A servo motor needs a cover that closes its rear end over the position sensor and carries the signal connector, in workshop dust and splashing, 3,000 times a year. Measured from the rear housing's joint face and the shaft axis, it meets a spigot 79.96 mm across and 2.5 mm long, a 1.5 mm O-ring on an 86.5 mm circle, and four M3 threads at 28 mm sideways and 45 mm up, repeated every 90°; inside it must clear a 67 mm drum 17 mm long, a shaft end 36.5 mm behind the face, lead loops out to 34 mm radius, and thin leads that leave the housing near the top at 35 mm radius. The connector's plate, 36 mm along the shaft by 38 mm across, needs a flat sealing face 50 mm above the axis, centred 23 mm behind the joint, with M3 threads at 27 × 29 mm and a way through for eight leads.

The shape is a round cup with a square tower on its side. Milling it from solid would waste most of the block, so it is cast in A356 in a gravity die, with one slide for the passage through the tower. Only the mouth, the tower's top and the holes are machined.

The cup is 77.5 mm across and 41 mm long, with walls of about 3.4 to 4 mm including draft. Its 3.5 mm end wall stays 1 mm clear of the shaft. A 95 mm rim, 5 mm thick, covers the O-ring, and four ears carry the screws outside the seal. An 80 mm recess, 2.7 mm deep, centres the cover on the spigot.

The cup's inner wall lies at 35.5 mm radius or less, too close for the thin leads at 35 mm. A bay 28 mm wide therefore reaches out to 38.5 mm under the tower. From there a 22 mm passage takes all the leads up to the connector.

The part in CadQuery (millimetres):

```python
"""Cover."""

from math import atan2, cos, degrees, hypot, radians, sin, sqrt, tan
import cadquery as cq

LEAD_IN = 0.5
TAP_DRILL = {3: 2.5, 4: 3.3}
CLEARANCE = {3: 3.4, 4: 4.5}
PITCH = {3: 0.5, 4: 0.7}
DRILL_POINT = 140
CAST_STOCK = 1
CAST_DRAFT = 2
FRONT_SCREW_AT = (28, 45)
BODY_W = 98
BODY_ROUND = 95
PLATE_THREAD = 7
EAR_R = 3.5
COVER_SPIGOT_D, COVER_SPIGOT_L = 80, 2.5
COVER_D, COVER_L, COVER_RIM, COVER_EDGE, COVER_DRAFT = 77.5, 41, 5, 2, 1
COVER_WALL = 3.5
PEDESTAL_W, PEDESTAL_TOP = 38, 50
PEDESTAL_BORE, BAY_W, BAY_R = 22, 28, 38.5  # the bay under the pedestal lets the thermistor leads in
PEDESTAL_MID = -(COVER_L + COVER_RIM) / 2
SIGNAL_SCREWS = (27, 29)


def polar(radius, angle):
    return radius * cos(radians(angle)), radius * sin(radians(angle))


def turned(point, angle):
    x, y = point
    c, s = polar(1, angle)
    return x * c - y * s, x * s + y * c


def pinwheel(point):
    return [turned(point, 90 * k) for k in range(4)]


def lean(depth, angle):
    return depth * tan(radians(angle))


def outline(points):
    """A face through (x, y) points; a third number rounds that corner."""
    face = cq.Sketch().polygon([p[:2] for p in points + points[:1]])
    for x, y, radius in (p for p in points if len(p) == 3):
        face = face.vertices(cq.selectors.NearestToPointSelector((x, y, 0))).fillet(radius).reset()
    return face


def revolved(points):
    """A half section through (radius, z) points, revolved about Z."""
    return cq.Workplane("XZ").placeSketch(outline(points)).revolve(360, (0, 0, 0), (0, 1, 0))


def drilled_depth(size, thread):
    return thread + 3 * PITCH[size]


def tapped_hole(size, thread):
    """A blind tapped hole that goes down from z = 0."""
    core, depth = TAP_DRILL[size] / 2, drilled_depth(size, thread)
    return revolved([(0, 0), (size / 2, 0), (size / 2, -thread), (core, -thread), (core, -depth), (0, -depth - lean(core, 90 - DRILL_POINT / 2))])


def rim_outline(diameter):
    """A round with four ears for the cover screws."""
    x, y = FRONT_SCREW_AT
    reach, angle = hypot(x, y), degrees(atan2(y, x))
    radius, blend = diameter / 2, 1.5
    side = EAR_R + blend
    foot = sqrt((radius + blend) ** 2 - side**2)
    share = radius / (radius + blend)

    rim = cq.Workplane("XY", origin=(0, 0, -COVER_RIM)).moveTo(*turned((foot, -EAR_R), angle))
    for ear in (angle + 90 * k for k in range(4)):
        rim = (
            rim.lineTo(*turned((reach, -EAR_R), ear))
            .tangentArcPoint(turned((reach, EAR_R), ear), relative=False)
            .lineTo(*turned((foot, EAR_R), ear))
            .tangentArcPoint(turned((foot * share, side * share), ear), relative=False)
            .tangentArcPoint(turned((foot * share, -side * share), ear + 90), relative=False)
            .tangentArcPoint(turned((foot, -EAR_R), ear + 90), relative=False)
        )
    return rim.close()


def cover_room():
    """The cover's hollow, as the core forms it."""
    mouth, end = COVER_D / 2 - COVER_WALL + 0.3, COVER_WALL - COVER_L
    room = revolved([(0, CAST_STOCK), (mouth, CAST_STOCK), (mouth - lean(COVER_L, CAST_DRAFT), end, 1.5), (0, end)])
    bay = (
        cq.Sketch()
        .circle(BAY_R)
        .push([(0, COVER_D / 2)])
        .rect(BAY_W, COVER_D, mode="i")
        .reset()
        .vertices(">Y")
        .fillet(3)
        .reset()
    )
    return room.union(
        cq.Workplane("XY", origin=(0, 0, CAST_STOCK))
        .placeSketch(bay)
        .extrude(end + 2 - CAST_STOCK, taper=CAST_DRAFT)
    )


def pedestal_room():
    """The lead passage through the pedestal, as the slide forms it."""
    top, depth = PEDESTAL_TOP + 3, PEDESTAL_TOP / 2 + 1
    return (
        cq.Workplane("ZX", origin=(0, top, PEDESTAL_MID))
        .circle(PEDESTAL_BORE / 2)
        .extrude(-depth, taper=CAST_DRAFT)
    )


def cover_casting():
    """The cover as it leaves the gravity die, parted at the back of its rim."""
    top = PEDESTAL_TOP + CAST_STOCK + lean(COVER_L - COVER_RIM, COVER_DRAFT)
    cup = (
        cq.Sketch()
        .circle(COVER_D / 2)
        .push([(0, top / 2)])
        .rect(PEDESTAL_W, top)
        .reset()
        .clean()
        .vertices()
        .filter(lambda v: abs(abs(v.X) - PEDESTAL_W / 2) < 0.01 and v.Y < top - 1)
        .fillet(2.5)
        .reset()
    )
    casting = (
        cq.Workplane("XY", origin=(0, 0, -COVER_RIM))
        .placeSketch(cup)
        .extrude(COVER_RIM - COVER_L, taper=COVER_DRAFT)
        .faces("<Z")
        .edges("not >Y")
        .fillet(COVER_EDGE)
    )
    rim = rim_outline(BODY_ROUND).extrude(COVER_RIM + CAST_STOCK, taper=CAST_DRAFT)
    root, blend = COVER_D / 2, 1.5
    neck = revolved([(0, -1), (root + 2, -1), (root + 2, -COVER_RIM), (root, -COVER_RIM, blend), (root - 0.3, -COVER_RIM - 2), (0, -COVER_RIM - 2)])
    return casting.union(rim).union(neck).cut(cover_room()).cut(pedestal_room())


top = cq.Workplane("ZX", origin=(0, PEDESTAL_TOP, PEDESTAL_MID))
seat, depth = COVER_SPIGOT_D / 2, COVER_SPIGOT_L + 0.2
spigot_seat = revolved([(0, 2), (BODY_W, 2), (BODY_W, 0), (seat + LEAD_IN, 0), (seat, -LEAD_IN), (seat, -depth), (0, -depth)])
screw_holes = cq.Workplane("XY").pushPoints(pinwheel(FRONT_SCREW_AT)).circle(CLEARANCE[3] / 2).extrude(-COVER_L)
signal_hole = tapped_hole(3, PLATE_THREAD).val()
signal_holes = top.rarray(*SIGNAL_SCREWS, 2, 2).eachpoint(lambda loc: signal_hole.moved(loc), True)

cover = (
    cover_casting()
    .cut(spigot_seat)
    .cut(screw_holes)
    .cut(top.box(COVER_L + 1, PEDESTAL_W + 1, 2, centered=(True, True, False)))
    .cut(signal_holes)
)

result = cover
```
